The turning top of an open drone motor joins magnets, shaft and propeller. Heights are from the motor's mounting face, z = 0.

- Magnet ring: 46 mm outside, 43.64 mm bore, top face at z = 21; the magnets inside it end at 19.3.
- Shaft: ground seat of 5.02 mm, with a collar whose face is at z = 25.
- Propeller: hub 24 mm across, resting at z = 30.5; two M3 screws on a 12 mm circle enter 5 mm.
- Coils below reach z = 22.2, out to a radius of 18.5 mm, and must be cooled by the air.
- The fixed core that they are wound on is 40 mm across and reaches z = 20.
- Carries 38 N of lift to the shaft and 0.88 N·m from magnets to propeller, at up to about 5,200 rpm.
- Must run true; 1,200 a year.

Running true comes first, so the magnet register and the shaft bore are turned in one chucking from 6061 bar. The outer cone follows in a second, and the windows and threads on the mill.

The register is 43.6 mm across and enters the ring by 1.5 mm, which stops 0.2 mm above the magnets. A 46 mm rim seats on the ring's top. Inside, the register is bored to 41.2 mm, which clears the fixed core by 0.6 mm all round.

At the centre the bell is 5.5 mm thick, from the collar to the propeller. That gives the screws their 5 mm of thread and the shaft a long press of 0.02 mm interference. Lift tries to draw the bell off the shaft, and the press holds far more than 38 N.

Six windows let air to the coils. The spokes between them are 3.6 mm wide. At a 20 mm radius 0.88 N·m is 44 N, so each spoke carries about 7 N. The underside is a shallow cone that clears the coils by at least 0.7 mm.

The part in build123d (millimetres):

```python
"""Motor bell."""

from math import cos, radians, sin, tan
from build123d import *

CUT = Mode.SUBTRACT
PROP_SCREWS = 12
SHAFT_D = 5
BELL_D = 46
BELL_RIM = 21
BELL_SPIGOT = 43.6
BELL_CEILING = 25
BELL_TOP = 30.5
SPOKES = 6
SPOKE_W = 3.6
BELL_OUTSIDE = [(10, BELL_TOP), (11, BELL_TOP - 1), (BELL_D / 2, BELL_RIM + 2.2), (BELL_D / 2, BELL_RIM)]
BELL_REGISTER = [(BELL_SPIGOT / 2 - 0.3, BELL_RIM - 1.5), (BELL_SPIGOT / 2, BELL_RIM - 1.2), (BELL_SPIGOT / 2, BELL_RIM), (BELL_D / 2, BELL_RIM)]
BELL_INSIDE = [(20.6, BELL_RIM - 1.5), (20.6, BELL_RIM + 1.2), (13, BELL_CEILING)]
WINDOW_R = (11.5, 20.4)


def outline(points):
    """A flat face through corners (x, y), or (x, y, radius) where they are rounded."""
    corners = []
    for before, here, after in zip([points[-1], *points], points, [*points[1:], points[0]]):
        p = Vector(*here[:2])
        if len(here) == 2 or not here[2]:
            corners.append([p])
            continue
        a, b = ((Vector(*q[:2]) - p).normalized() for q in (before, after))
        half = radians(a.get_angle(b)) / 2
        corners.append([p + a * (here[2] / tan(half)), p + (a + b).normalized() * (here[2] / sin(half) - here[2]), p + b * (here[2] / tan(half))])
    edges = []
    for corner, following in zip(corners, [*corners[1:], corners[0]]):
        edges += [Edge.make_three_point_arc(*corner)] if len(corner) == 3 else []
        edges += [Edge.make_line(corner[-1], following[0])] if (corner[-1] - following[0]).length > 1e-6 else []
    face = Face(Wire(edges))
    return face if face.normal_at().Z > 0 else -face


def circle_of(radius, count, start=0):
    return [polar(radius, start + 360 * k / count) for k in range(count)]


def polar(radius, angle):
    return radius * cos(radians(angle)), radius * sin(radians(angle))


def turned(points, mode=Mode.ADD):
    """Revolves a section of (radius, z) corners about Z."""
    add(Solid.revolve(Plane.XZ * outline(points), 360, Axis.Z), mode=mode)


def raised(face, z0, z1, draft=0, mode=Mode.ADD):
    """Extrudes a face from z0 to z1; it narrows by the draft on the way."""
    face = Pos(0, 0, z0) * (face if z1 > z0 else -face)
    add(Solid.extrude_taper(face, (0, 0, z1 - z0), draft) if draft else Solid.extrude(face, (0, 0, z1 - z0)), mode=mode)


def bell_window():
    """One opening between two spokes, about +x."""
    with BuildSketch() as window:
        Circle(WINDOW_R[1])
        Circle(WINDOW_R[0], mode=CUT)
        apex = SPOKE_W / 2 / sin(radians(180 / SPOKES))
        add(outline([(apex, 0), *((apex + x, y) for x, y in (polar(BELL_D, -180 / SPOKES), polar(BELL_D, 180 / SPOKES)))]), mode=Mode.INTERSECT)
        fillet(window.vertices(), 2.2)
    return window.face()


with BuildPart() as bell:
    turned([(0, BELL_TOP), *BELL_OUTSIDE, *BELL_REGISTER[-2::-1], *BELL_INSIDE, (0, BELL_CEILING)])
    Hole(SHAFT_D / 2)
    with PolarLocations(0, SPOKES):
        raised(bell_window(), BELL_RIM, BELL_TOP, mode=CUT)
    with Locations(circle_of(PROP_SCREWS / 2, 2, 90)):
        Hole(3 / 2)

result = bell.part
```
